- Job: closes a sight slot in the front of a circuit breaker pole, so that a coloured flag behind it can be read.
- The slot runs in from the side of the case, 8 mm deep, through a front wall 1.8 mm thick. It is 2.5 mm high at both wall faces and 3.1 mm high midway between them. From 2 mm in, the wall's inner face is cut back round the slot at 3 degrees, which leaves the wall 1.5 mm thick at the slot's end.
- The flag slides 0.1 mm behind the wall's inner face, measured where that is not cut back.
- The next pole lies flat against the side of the case, so nothing may stand proud there.
- It must not come out forward or backward, and is never removed.
- Indoor use, finger pressure only.
- 400,000 a year.

The flag must be read through it, so this is a clear part: polycarbonate, injection moulded. The section follows the slot with 0.03 mm of glue line on each sloping side. That makes it 2.44 mm high at both faces and 3.04 mm at the middle. The ridges lock it in the wall both ways, so the glue only stops it sliding back out sideways.

It is 1.8 mm thick, flush with the wall where that is whole, which keeps it off the flag. Where the wall is cut back, the window stands up to 0.3 mm proud of it inside. The ridges still hold there: the slot's inner edge is at most 2.7 mm high, and the window 3.04 mm. The mould parts along the ridges, and both viewing faces stay free of a line.

The length is 7.5 mm in a slot of 8. Pushed home, its outer end sits 0.5 mm below the side of the case. The gate is on that end, and its stub has room there without touching the next pole.

The part in CadQuery (millimetres):

```python
"""Window. Z toward the front, from the back of the case; Y up, from its bottom; X = 0 at its side, with the slot toward -X. The window's outer end is sunk in that side, for the gate's vestige"""

import cadquery as cq

FRONT = 66.5
WALL = 1.8
GATE_SINK = 0.5
GLUE_GAP = 0.03
WINDOW_Y, WINDOW_H, WINDOW_L = 44, 2.5, 8
FRONT_IN = FRONT - WALL


def window_section(grow=0.0):
    """Widest in the middle, so that the window can leave neither forward nor back."""
    half = [(FRONT_IN, WINDOW_H / 2), (FRONT - WALL / 2, WINDOW_H / 2 + 0.3), (FRONT, WINDOW_H / 2)]
    return [(x, WINDOW_Y + h + grow) for x, h in half] + [(x, WINDOW_Y - h - grow) for x, h in half[::-1]]


window = (
    cq.Workplane("ZY")
    .workplane(offset=GATE_SINK)
    .polyline(window_section(-GLUE_GAP))
    .close()
    .extrude(WINDOW_L - GATE_SINK)
)

result = window
```
